Tools are put on a robot's flange by hand, and a peg beside them shows which way round they go. A separate pin takes the tool's torque, so the peg sees only knocks and rubbing.

- Its place is 42 mm from the flange's centre. There the flange has a 10 mm hole, 4.5 mm deep, with an M5 thread below it.
- The flange's flat face ends 50.5 mm from the centre.
- Tools up to 66 mm across must fit with the peg in place. For wider ones it must come off from the front, and go back to the same spot.
- It should guide a tool from at least 20 mm above the face.
- Nothing may stand out of its top.
- Indoor use, often handled. 60 a year.

Rubbing and handling would wear a coating off, so the peg is plain 303 stainless, which also turns well. It is turned in collets, pilot first.

Between the tool's circle and the edge of the flat face there is room for 17.5 mm. A diameter of 16 mm reaches from 34 to 50 mm from the centre and fits both. The body is 24 mm long, with a 2 mm chamfer to lead the tool on.

To return to the same spot it needs a pilot and not only a thread: 9.97 mm across and 4 mm long, so it slides into the 10 mm hole and stops short of its floor. One M5 screw goes through from the top. Its head lies in a counterbore 10 mm wide and 5.5 mm deep, below the end face, with 3 mm of wall round it under the chamfer.

The model, in CadQuery:

```python
"""Locating peg."""

import cadquery as cq

LEAD = 0.5  # lead-in chamfer
SLIP = 0.03  # off a spigot that slides into its H7 bore
CLEAR = {3: 3.4, 4: 4.5, 5: 5.5, 6: 6.6, 12: 13.5}
COUNTERBORE = {3: 6.5, 4: 8, 5: 10}
PEG_D = 16
PEG_LONG = 24
PEG_PILOT, PEG_PILOT_LONG, PEG_SCREW = 10, 4, 5  # it is screwed on, and comes off for a tool that is wider than 68

pilot = (
    cq.Workplane("XY")
    .circle((PEG_PILOT - SLIP) / 2)
    .extrude(-PEG_PILOT_LONG)
    .faces("<Z")
    .chamfer(LEAD)
)

result = (
    cq.Workplane("XY")
    .circle(PEG_D / 2)
    .extrude(PEG_LONG)
    .faces(">Z")
    .chamfer(2)
    .faces("<Z")
    .chamfer(0.3)
    .union(pilot)
    .faces(">Z")
    .workplane(origin=(0, 0, PEG_LONG))
    .cboreHole(CLEAR[PEG_SCREW], COUNTERBORE[PEG_SCREW], PEG_SCREW + 0.5)
)
```
